One cap per robot, 100 a year: it shuts the front of a bearing housing against water jets and must come off for service.

Datum is the front face of a crank. The housing's nose, 65.96 mm in diameter, stands 11.5 mm out of that face. It has a groove from 4 to 6.65 mm, 63 mm at the bottom, with an O-ring of 2 mm cord in it. A screw head in the middle of the nose reaches 11.4 mm. The crank offers two M4 threads, 13 mm deep, on a 78 mm circle at 105° and 285°. Crank, housing and cap swing together, and a rod sweeps past no nearer than 80 mm from the axis. There is no load besides the screws and the water.

The seal already sits on the nose, so the cap only needs a plain bore around it. At 66.2 mm the bore leaves 1.6 mm from the groove's bottom, which squeezes the 2 mm cord by 20%. A 0.5 mm chamfer at the mouth leads it over the ring.

The bore is 12 mm deep. That clears the nose by 0.5 mm and the screw head by 0.6 mm, so the rim lands on the crank's face. A 3 mm front makes 15 mm in all.

The outside is 88 mm, set by the M4 screws on their 78 mm circle: a hexagon head is about 8 mm over its corners and still lies on the flat front. The 4.5 mm holes run through the full 15 mm of the rim, so the long screws press metal on metal.

It is turned from 6061-T6 bar and drilled; at 100 a year that needs no tool.

The part in build123d (millimetres):

```python
"""Crank cover. A cap over the hub's nose."""

import math
from build123d import *

CLEAR = {4: 4.5, 5: 5.5, 6: 6.6, 8: 9, 10: 11}  # ISO 273 medium
EDGE = 0.5  # usual chamfer
COVER_PLAY = 0.2
TEAR_T = 3
CRANK_HUB_D = 66
CRANK_NOSE = 12  # depth of the cap's bore; the housing's nose stands 0.5 less out of the crank
CRANK_COVER_D, CRANK_COVER_PCD, CRANK_COVER_ANGLE = 88, 78, 105


def polar(radius, angle):
    return radius * math.cos(math.radians(angle)), radius * math.sin(math.radians(angle))


def ring_of(pcd, count, first=0):
    return [polar(pcd / 2, first + k * 360 / count) for k in range(count)]


CRANK_COVER_T = CRANK_NOSE + TEAR_T
CRANK_COVER_HOLES = ring_of(CRANK_COVER_PCD, 2, CRANK_COVER_ANGLE)


def half_section(*corners):
    """Half of a turned section. A corner is (diameter, z) or (diameter, z, chamfer)."""
    points = [Vector(c[0] / 2, c[1]) for c in corners]
    outline = []
    for k, (corner, point) in enumerate(zip(corners, points)):
        neighbours = points[k - 1], points[(k + 1) % len(points)]
        outline += [point + (other - point).normalized() * corner[2] for other in neighbours] if len(corner) > 2 else [point]
    with BuildSketch(Plane.XZ) as section:
        with BuildLine():
            Polyline(*outline, close=True)
        make_face()
    return section.sketch


bore = CRANK_HUB_D + COVER_PLAY
with BuildPart() as cover:
    revolve(half_section((0, CRANK_NOSE), (bore, CRANK_NOSE), (bore, 0, EDGE), (CRANK_COVER_D, 0), (CRANK_COVER_D, CRANK_COVER_T, EDGE), (0, CRANK_COVER_T)), axis=Axis.Z)
    with Locations(*CRANK_COVER_HOLES):
        Hole(CLEAR[4] / 2)

result = cover.part
```
